Two hubs sit on the post of an umbrella-like drum cradle. The upper one is fixed and carries four arms. The lower one slides and carries four links. I want one piece for both, 4,000 a year.

From the post's axis:

- Post: 29 mm across. A groove at the back has its floor at 11.5 mm and a mouth about 8.2 mm wide, with holes in the floor for a screw's point.
- Arms and links: flat bars, 6 mm thick and 20 mm wide, at 45° to front and back. Their 6 mm pivots are 34 mm out. Arm and link of a pair lie side by side, with their middles 3.9 mm to either side of the diagonal.
- Screw: M6 from the back, with a point that enters the post.

With the largest drum, the links push the lower hub down with 1,600 N in all, and with up to 500 N along each link. The screw's point carries this into the post. Outdoor use.

If the forks stand 3.9 mm off the diagonals, the same hub turned upside down puts them on the other side. So one shape carries both arms and links.

Forks, ring and boss all run straight through, so the hub is a 22 mm slice of extruded 6061-T6, drilled, tapped and anodised. The fork slots are 6.4 mm wide and 21 mm deep, shallow enough for the die. The ears are 3 mm thick; 500 N on two of them bears only 500 / (2 × 3 × 6.2) = 13 MPa.

The critical place is the screw. Between the ring's bore and the groove's floor there are 3.2 mm, and over that length the screw would bend under 1,600 N. So a 7.6 mm wide key runs into the groove, to 0.2 mm from its floor, and carries the thread right down to the point. It also keeps the hub from turning. With the boss outside, the thread is 11 mm long. The ring slides with 0.2 mm of play a side.

The part in CadQuery (millimetres):

```python
"""Hub. The forks stand off centre, so that the same hub upside down carries the links beside the arms."""

import cadquery as cq

PLAY = 0.2  # a side, at pivots and keys
M6 = 6
PIVOT_D = 6.2
WASHER_T = 1.6
EDGE, BLEND = 0.5, 1.5
DIAGONALS = (45, 135, 225, 315)
SMALL_D, SMALL_FLOOR, SMALL_PLAY = 29, 11.5, 0.2
LIP_R = 0.4
FLUTE_R = 1.2
FINE_FLUTE = 0.3
FLUTE_STEP = 3
BAR_T = 6
EAR_T = 3
BOSS_W = 14
KEY_W = 7.6
HUB_D, HUB_H, HUB_REACH, FORK_END, FORK_RIBS = 35, 22, 34, 41, 4
FORK_ROOT = 20
HUB_BOSS_R = 23
FORK_W = BAR_T + 2 * (PLAY + EAR_T)
ARM_Y = (BAR_T + WASHER_T + PLAY) / 2


def base(x=0):
    """The plane of the hub's underside."""
    return cq.Workplane("XY", origin=(x, 0, -HUB_H / 2))


def outward(x, length, width):
    """A block as high as the hub, from x outward."""
    return base(x + length / 2).rect(length, width).extrude(HUB_H)


def on_circle(body, radius):
    return body.edges("|Z").filter(lambda e: abs(e.Center().Length - radius) < 0.01)


fork = (
    outward(0, FORK_END, FORK_W)
    .cut(base(FORK_END).slot2D(2 * (FORK_END - FORK_ROOT), BAR_T + 2 * PLAY).extrude(HUB_H))
    .edges("|Z")
    .edges(">X")
    .fillet(EAR_T / 3)
)
flutes = (
    base(HUB_REACH)
    .rarray(FLUTE_STEP, FORK_W + 2 * (FLUTE_R - FINE_FLUTE), FORK_RIBS, 2)
    .circle(FLUTE_R)
    .extrude(HUB_H)
)
pivot = cq.Workplane("XZ", origin=(HUB_REACH, 0, 0)).circle(PIVOT_D / 2).extrude(FORK_W, both=True)
fork = fork.cut(flutes).cut(pivot).translate((0, ARM_Y, 0))

hub = base().circle(HUB_D / 2).extrude(HUB_H)
hub = hub.union(outward(0, HUB_BOSS_R, BOSS_W).edges("|Z").fillet(EDGE))
for angle in DIAGONALS:
    hub = hub.union(fork.rotate((0, 0, 0), (0, 0, 1), angle))
hub = on_circle(hub, HUB_D / 2).fillet(BLEND)
hub = (
    hub.edges("|Z")
    .edges(cq.selectors.NearestToPointSelector((FORK_ROOT, -BOSS_W / 2, 0)))
    .fillet(LIP_R)
)

hub = hub.cut(base().circle(SMALL_D / 2 + SMALL_PLAY).extrude(HUB_H))
# a key in the post's rear groove carries the thread down to the screw's point
key = outward(SMALL_FLOOR + SMALL_PLAY, 2 * EAR_T, KEY_W).edges("|Z").fillet(LIP_R)
hub = hub.union(key)
hub = on_circle(hub, SMALL_D / 2 + SMALL_PLAY).fillet(LIP_R)

hub = hub.cut(cq.Workplane("YZ").circle(M6 / 2).extrude(HUB_BOSS_R))

result = hub
```
